We need the axle that takes a gearmotor's torque to one wheel of a 60 kg indoor robot and, by a pulley, to a second. Measure along it from the chassis side plate's outer face, outward positive, in mm.

- Two 20 x 42 x 12 ball bearings: -8 to 4, and 22 to 34.
- Wheel hub, bore 20, 6 mm key: 34 to 62. It bears on the outer bearing's inner ring. A 30 mm washer and an M8 screw hold it at the end.
- Pulley, bore 20, 6 mm key: -42 to -8, against the inner bearing's ring. Its own M5 flat-point set screw, at -27, holds it there.
- Coupling, bore 14, 5 mm key: starts at -47.5 and takes up to 21 of shaft. It has such a set screw too.

Peak torque is 28 N m; the belt then pulls the pulley sideways with up to 1,000 N at -27. With the robot on two wheels, the tyre carries 294 N at 43, and 250 N sideways at 85 radius. Wheel and pulley must come off for service. Dusty rooms; 400 a year.

Everything sits on one line, so I turn the axle from C45 bar, mill the key seats and grind the bearing seats.

A 25 mm collar from 4 to 22 sets the bearings apart; the wheel clamps the outer bearing's inner ring against it. Bearing seats are 20.008 mm for a light press. The other 20 mm lengths are 19.96, so hubs slide on and bearings pass freely. The outer end stops at 61, 1 mm inside the hub, so the washer clamps the hub and not the axle. It is tapped M8, 15 deep.

At the wheel's key seat the bending is 250 N × 85 mm + 294 N × 5 mm = 22.7 N m. On about 640 mm³ that is 36 MPa. The belt stresses the other end less: 1,000 N × 25 mm at the inner bearing's middle, on 785 mm³, is 32 MPa. The 14 mm stub carries the full torque: 28 N m on about 470 mm³ gives 60 MPa. C45 yields above 300.

The stub ends at -68, with an 18 mm key seat. Blackening slows rust.

The part in CadQuery (millimetres):

```python
"""Drive axle."""

import cadquery as cq

N_THREAD = 15.88  # 5/8-24 UNEF of a type N coaxial connector
PITCH = {3: 0.5, 4: 0.7, 5: 0.8, 6: 1, 8: 1.25, N_THREAD: 1.06, 22: 1.5, 30: 1.5}
LEAD_IN = 0.5
SLIP, GRIP, KEY_GRIP = 0.04, 0.008, 0.02  # off a shaft for a sliding fit; at a bearing's seats (k5, M7); off a key's seat (P9)
AXLE_D, STUB_D, AXLE_BEARING = 20, 14, (20, 42, 12)
INNER_BEARING, OUTER_BEARING, HUB_END, AXLE_END, STUB_END = -8, 22, 62, -47, -68
WHEEL_KEY_AT, PULLEY_KEY_AT, STUB_KEY_AT, STUB_KEY_L = 48, -25, -57, 18


def bore(d, depth, z):
    return cq.Workplane("XY", origin=(0, 0, z)).circle(d / 2).extrude(-depth)


def tapped(d, depth, z):
    """A blind thread, drilled two pitches deeper."""
    return bore(d, depth, z).union(bore(d - PITCH[d], depth + 2 * PITCH[d], z))


def half_section(*outline):
    """A section to revolve about Z, from corners (diameter, z); a third number chamfers that corner."""
    points, drawn = [cq.Vector(c[0] / 2, c[1]) for c in outline], []
    for k, (corner, p) in enumerate(zip(outline, points)):
        neighbours = points[k - 1], points[(k + 1) % len(points)]
        drawn += [p + (q - p).normalized() * corner[2] for q in neighbours] if len(corner) > 2 else [p]
    return cq.Workplane("XZ").polyline([(p.x, p.y) for p in drawn]).close()


def key_seat(d, z, width, length):
    """A DIN 6885 seat on the +x side of a shaft."""
    return (
        cq.Workplane("YZ")
        .workplane(offset=d / 2 - 0.6 * width)
        .center(0, z)
        .slot2D(length, width - KEY_GRIP, 90)
        .extrude(width)
    )


def axle_outline(driven):
    seat, slide = AXLE_D + GRIP, AXLE_D - SLIP
    inner, outer = INNER_BEARING + AXLE_BEARING[2], OUTER_BEARING + AXLE_BEARING[2]
    stub = [(0, STUB_END), (STUB_D - SLIP, STUB_END, LEAD_IN), (STUB_D - SLIP, AXLE_END)] if driven else [(0, AXLE_END)]
    return [*stub, (slide, AXLE_END, LEAD_IN),
            (slide, INNER_BEARING - 1), (seat, INNER_BEARING), (seat, inner), (25, inner), (25, OUTER_BEARING), (seat, OUTER_BEARING),
            (seat, outer), (slide, outer + 1), (slide, HUB_END - 1, LEAD_IN), (0, HUB_END - 1)]


driven = True

shaft = half_section(*axle_outline(driven)).revolve(360, (0, 0, 0), (0, 1, 0))
for z in (WHEEL_KEY_AT, PULLEY_KEY_AT):
    shaft = shaft.cut(key_seat(AXLE_D, z, 6, 20))
if driven:
    shaft = shaft.cut(key_seat(STUB_D, STUB_KEY_AT, 5, STUB_KEY_L))
shaft = shaft.cut(tapped(8, 15, HUB_END - 1))

result = shaft
```
